Pairs of swinging links raise the load plate of a cart-carrying robot. This is the main link, with three pivots on one straight line.

- Pivots at 0, 80 and 160 mm.
- At both ends: a 12 mm pin in a pressed-in lined bush, 14 mm outside, 9 mm long, with a 20 mm flange 1 mm thick and a 1 mm radius under it. Both flanges lie on the same face.
- In the middle: clamp rigidly on a 9 mm spigot against the shoulder of a 12 mm pin.
- The link swings from 20 to 46 degrees above level.
- Worst load for one link: 560 N down at the upper end, 1.55 kN level push at the lower end, balanced at the middle.
- When lowered, the plate's underside is 13.3 mm above the upper pivot's centre. A beam passes 18 mm above the link's centre line, 72 mm from the lower pivot.
- 3,200 a year, indoors.

Bending decides the shape. The upper end's 560 N, at 20 degrees and 80 mm away, puts 42 N m on the middle, just where the spigot hole is. I make the link 30 mm deep there and 24 mm at the ends. With 8 mm thickness and the 9 mm hole taken out, bending is 36 MPa and the push adds 9 MPa, far below S355's yield.

The ends have a 12 mm radius because only 13.3 mm is free under the lowered plate. That leaves 5 mm of steel around each 14 mm bush seat. The straight taper also passes under the beam with more than 3 mm to spare.

It is laser-cut from bright flat bar, whose drawn faces are flat enough for the bush flanges without milling. The three bores are then reamed in one jig, since their spacing sets how straight the plate rises. The bush seats get a 1.2 mm chamfer on the flange side to clear the radius, so the flanges lie flat.

CAD program (build123d, mm):

```python
"""Long link. It is cut from bright flat bar, 8 h11, which keeps 0.2 to 0.5 of end play at its end pins."""

import math
from build123d import *

LINK_L = 160
LINK_T = 8
LINK_END_R = 12
LINK_WAIST = 15
LINK_BUSH = (12, 14, 9, 20, 1)
LINK_BUSH_CHAMFER = 1.2  # clears the R1 under the flange of an ISO 3547-1 bush
MIDDLE_HOLE, LEAD_IN = 9, 0.4
DOWN = (Align.CENTER, Align.CENTER, Align.MAX)
X, Y, Z = Vector(1, 0, 0), Vector(0, 1, 0), Vector(0, 0, 1)


def at(x, y, z, normal=Z, across=None):
    """A place whose z points along normal."""
    return Plane((x, y, z), x_dir=across or (Y if abs(normal.X) > 0.5 else X), z_dir=normal).location


def lead_in(d, size=LEAD_IN):
    """The chamfer at the mouth of a bore."""
    Cone(d / 2, d / 2 + size, size, align=DOWN, mode=Mode.SUBTRACT)


with BuildPart() as link:
    with BuildSketch():
        with Locations((0, 0), (LINK_L, 0)):
            Circle(LINK_END_R)
        slope = math.asin((LINK_WAIST - LINK_END_R) / (LINK_L / 2))
        dx, dy = math.sin(slope), math.cos(slope)
        upper = [(-LINK_END_R * dx, LINK_END_R * dy), (LINK_L / 2, LINK_WAIST / dy), (LINK_L + LINK_END_R * dx, LINK_END_R * dy)]
        Polygon(*[(x, -y) for x, y in upper], *upper[::-1], align=None)
        with Locations((0, 0), (LINK_L, 0)):
            Circle(LINK_BUSH[1] / 2, mode=Mode.SUBTRACT)
        with Locations((LINK_L / 2, 0)):
            Circle(MIDDLE_HOLE / 2, mode=Mode.SUBTRACT)
    extrude(amount=LINK_T)
    with Locations(at(0, 0, 0, -Z), at(LINK_L, 0, 0, -Z)):
        lead_in(LINK_BUSH[1], LINK_BUSH_CHAMFER)
    with Locations(at(LINK_L / 2, 0, 0, -Z)):
        lead_in(MIDDLE_HOLE)

result = link.part
```
